A small wiring box on an air cylinder consists of a channel, open below and at its ends. This piece closes the rear end and holds the box down there. Heights are from the cylinder's flat face, lengths from the channel's rear edge.

- Channel: 1 mm aluminium 5052 sheet, 66 mm between its walls, underside of its roof at 40.5 mm, inside corner radius 1 mm. The piece becomes a permanent part of it.
- Cylinder: two M3 threads, 4.7 mm behind the channel's edge and 18 mm either side of the centre. Pan heads are 5.6 mm across.
- Switch leads pass below, in slots sunk into the cylinder's face, so nothing may reach below that face.
- The box weighs little and carries a connector that is plugged in by hand.
- The box must lift off for service.
- Make 600 a year.

Since it joins a 5052 channel for good, the end is the same alloy and the same 1 mm sheet, which suits tack welding. Laser and brake need no tooling of their own at 600 a year.

It is a simple angle. The wall is 66 mm wide and 40.5 mm high, so it fills the channel's end from the cylinder's face to the roof. Its upper corners are rounded to 1 mm and follow the channel's inside bends.

The foot turns outward, where a screwdriver reaches it, and ends 7.5 mm behind the channel's edge. The bend's inside radius is 1 mm, equal to the sheet.

The two screws sit in slots 3.4 mm wide, open to the foot's edge. A closed hole at 4.7 mm would leave a rim of only 1.1 mm. The slots also take up small errors in the box's length.

CAD program (FreeCAD, mm):

```python
"""Box rear end."""

import math

import FreeCAD as App
import Part
from FreeCAD import Vector

CLEAR = {3: 3.4, 5: 5.5, 6: 6.4, 8: 9}
FRAME_GAP = 70
SIDE_T = 15
SIDE_Y = FRAME_GAP / 2 + SIDE_T
CYL_W = 77
BOX_L = 140
BOX_W = 68
BOX_TOP = 80
BOX_T = 1
TAB_L = 7.5
BOX_DROPS = {-1: BOX_TOP - CYL_W / 2, 1: BOX_TOP - SIDE_Y}  # from the box's top to the cylinder's face; the second is not used here
BEND_R = 1
TAB_SCREW = 4.7
BOX_SCREWS = (BOX_L / 2 + TAB_SCREW, 18)
drop = BOX_DROPS[-1]

top = drop - BOX_T
half_w = BOX_W / 2 - BOX_T
bend_x, bend_z = BEND_R, BOX_T + BEND_R  # centre of the bend


def point(x, z):
    return Vector(x, -half_w, z)


def bend_mid(radius):
    d = radius * math.sqrt(0.5)
    return point(bend_x - d, bend_z - d)


# L profile with the bend drawn in
profile = Part.Wire([
    Part.LineSegment(point(-BOX_T, top), point(-BOX_T, bend_z)).toShape(),
    Part.Arc(point(-BOX_T, bend_z), bend_mid(BEND_R + BOX_T), point(bend_x, 0)).toShape(),
    Part.LineSegment(point(bend_x, 0), point(TAB_L, 0)).toShape(),
    Part.LineSegment(point(TAB_L, 0), point(TAB_L, BOX_T)).toShape(),
    Part.LineSegment(point(TAB_L, BOX_T), point(bend_x, BOX_T)).toShape(),
    Part.Arc(point(bend_x, BOX_T), bend_mid(BEND_R), point(0, bend_z)).toShape(),
    Part.LineSegment(point(0, bend_z), point(0, top)).toShape(),
    Part.LineSegment(point(0, top), point(-BOX_T, top)).toShape(),
])
end = Part.Face(profile).extrude(Vector(0, 2 * half_w, 0))

# upper corners of the plate
corners = [
    e for e in end.Edges
    if abs(e.CenterOfMass.z - top) < 1e-3 and abs(abs(e.CenterOfMass.y) - half_w) < 1e-3
]
end = end.makeFillet(BEND_R, corners)

# screw slots, open at the end of the tab
slot_w = CLEAR[3]
for y in (BOX_SCREWS[1], -BOX_SCREWS[1]):
    slot = Part.makeCylinder(slot_w / 2, BOX_T, Vector(TAB_SCREW, y, 0)).fuse(
        Part.makeBox(2 * (TAB_L - TAB_SCREW), slot_w, BOX_T, Vector(TAB_SCREW, y - slot_w / 2, 0))
    )
    end = end.cut(slot)

result = end.removeSplitter()
Part.show(result)
```
